All electrical connections of a pneumatic valve enter through one plate, which closes the 50 by 42 mm window of an aluminium switch box 50.3 mm wide. It carries a seven-pin M16 receptacle, with 8 mm of thread, a 19 mm hexagon in front and a 3 mm thick nut behind, and an M10x1 gland with a 13 mm hexagon and no nut, for the 5.4 mm cable to the valve's coil; from the window's centre, the earthed housing under the box offers M4 threads at (-22, 14) and (22, -14) mm, and the box's outer face is flat for 32 mm one way along its length and 34 mm the other. The plate works in room air, must be earthed because users may put 240 V on the signal pins, and is wanted 600 times a year.

A flat blank with four holes suits laser cutting, which needs no tool at 600 a year. The material is 6061-T6 sheet, because the plate must conduct to earth. Its black anodised skin insulates, so toothed washers under the two M4 screw heads bite through it, and the screws lead to the earthed housing.

The gland has no nut, so its hole is tapped M10x1, and the 3 mm sheet gives it three turns. Plate and receptacle nut together take 6 mm of the receptacle's 8 mm thread.

At 56 by 50.3 mm the plate is flush with the box's sides and overlaps the window by 3 mm at the ends and 4.15 mm along the sides.

The receptacle's 16.2 mm hole and the gland's hole lie 25.3 mm apart, on opposite sides of the centre. That leaves at least 6.8 mm between their hexagons, and both stay inside the window, so nut and wiring clear the box.

The model, in FreeCAD:

```python
"""Connector plate."""

import FreeCAD as App
import Part
from FreeCAD import Vector

FLANGE_H = 50.3
CLEAR = {2: 2.4, 3: 3.4, 4: 4.5, 5: 5.5}  # thread: clearance hole
COVER_X, COVER_L, COVER_T = 50.5, 56, 3
BOX_SCREWS = [(28.5, -14), (72.5, 14)]
RECEPTACLE_AT, RECEPTACLE_D, GLAND_AT, GLAND_THREAD = (42, 2), 16, (66, -6), 10

plate = Part.makeBox(COVER_L, FLANGE_H, COVER_T, Vector(-COVER_L / 2, -FLANGE_H / 2, 0))
plate = plate.makeFillet(1, [e for e in plate.Edges if e.BoundBox.ZLength > COVER_T / 2])

for (x, z), d in [(RECEPTACLE_AT, RECEPTACLE_D + 0.2), (GLAND_AT, GLAND_THREAD)] + [(s, CLEAR[4]) for s in BOX_SCREWS]:
    plate = plate.cut(Part.makeCylinder(d / 2, COVER_T + 2, Vector(x - COVER_X, -z, -1)))

result = plate
Part.show(result)
```
